Four of these keep a loudspeaker cabinet off the steel plate that it stands on, one at each corner. The plate is 110 × 290 mm and flat, with 8 mm corner radii and a 0.5 mm chamfer round its edge. All metal on it is flush.

The cabinet should sit at least 0.8 mm clear of the steel, but no more than 2 mm, so that the gap hardly shows. It mustn't slide, and its lacquer mustn't be marked. Together the four carry 60 N in use and 350 N at worst. The buyer fits them at home without tools. That makes 8,000 a year.

This can be a plain disc of rubber, 14 mm across and 1 mm thick. Its 7 mm radius sits concentric in the plate's 8 mm corner and leaves a 1 mm margin, clear of the 0.5 mm chamfer, so the whole underside sticks to flat steel.

Each disc has 154 mm². At 350 N over four that is 0.57 MPa, which a thin rubber sheet takes with little squeeze, so the cabinet stays clear of the metal.

I choose EPDM, which grips. Whether it leaves a trace on the lacquer after months is to be tested.

Self-adhesive sheet comes in 1 mm stock thickness, and a steel-rule die cuts the round outline in one stroke. The buyer peels and presses.

The part in FreeCAD (millimetres):

```python
"""Pad."""

import FreeCAD as App
import Part
from FreeCAD import Vector

PAD_D, PAD_T = 14, 1

result = Part.makeCylinder(PAD_D / 2, PAD_T)
Part.show(result)
```
